A small servo motor drives a lift screw by a toothed belt, and this part holds the motor to the end of a beam. It must also let the fitter tighten the belt, by about 3 mm each way.

Take the motor's axis as zero, at the level of the beam's flat top. The motor hangs below with its shaft up and its flange face at that level: 40 mm square, spigot 30 x 2.5 mm, four holes for M4 on a 46 mm circle. The beam begins 31 mm to the right. The screw's axis is 131 mm to the right and 32.7 mm forward. The motor's pulley starts 9.5 mm above the beam's top.

The motor weighs 0.68 kg. Its peak torque of 0.9 N·m, on a pitch diameter of 19.1 mm, pulls the belt with 0.9 / 0.00955 = 94 N. A hood leaves 33 mm to the left and 25 mm behind. Solvent vapour gets in. Quantity: 60 a year.

A flat plate does both jobs: it bridges from the beam's top to the motor and slides to tension the belt. It is milled from 6061-T6 and anodised, 86 x 44 x 6 mm, and lies on the beam for 33 mm.

Two M5 screws clamp it through slots 51 mm from the motor's axis. The slots allow 3 mm each way along the beam. The belt runs at 14° to them, so the centre distance still changes by 3 x cos 14° = 2.9 mm each way.

The motor's spigot sits in a reamed 30 mm bore, which fixes the shaft's place. Its four screws come from below into M4 threads in the plate. The 6 mm thickness gives them one and a half diameters of thread and leaves 3.5 mm under the pulley.

The part in CadQuery (millimetres):

```python
"""Lift motor plate."""

import math
import cadquery as cq

HEAD_X = -112  # the lift screw's axis, from the machine's middle
EDGE = 0.5
BEAM_END = -100
SERVO_CIRCLE = 46  # through the motor's four screw holes
SERVO_SPIGOT = 30
BELT_SPAN = 135
BELT_ANGLE = 14
LIFT_MOTOR_X = HEAD_X - BELT_SPAN * math.cos(math.radians(BELT_ANGLE))
MOTOR_PLATE = (86, 44)
MOTOR_PLATE_R = 4
MOTOR_PLATE_T = 6
TAKE_UP = 3
MOTOR_BOLT_M = 4
CLEARANCE = {4: 4.5, 5: 5.5}
PLATE_BOLT_M = 5
PLATE_BOLT_X = HEAD_X + BEAM_END + 20 - LIFT_MOTOR_X
PLATE_BOLT_Y = 12

long, wide = MOTOR_PLATE
plate = (
    cq.Workplane("XY", origin=((long - wide) / 2, 0, 0))
    .box(long, wide, MOTOR_PLATE_T, centered=(True, True, False))
    .edges("|Z")
    .fillet(MOTOR_PLATE_R)
)

# servo 40 input
plate = (
    plate.faces(">Z")
    .workplane(origin=(0, 0, 0))
    .hole(SERVO_SPIGOT)
    .faces("<Z")
    .edges(cq.selectors.RadiusNthSelector(-1))
    .chamfer(EDGE)
)

# Tapped holes
plate = (
    plate.faces(">Z")
    .workplane(origin=(0, 0, 0))
    .polarArray(SERVO_CIRCLE / 2, 45, 360, 4)
    .hole(MOTOR_BOLT_M)
)

plate = (
    plate.faces(">Z")
    .workplane(origin=(0, 0, 0))
    .pushPoints([(PLATE_BOLT_X, -PLATE_BOLT_Y), (PLATE_BOLT_X, PLATE_BOLT_Y)])
    .slot2D(2 * TAKE_UP + CLEARANCE[PLATE_BOLT_M], CLEARANCE[PLATE_BOLT_M])
    .cutThruAll()
)

result = plate
```
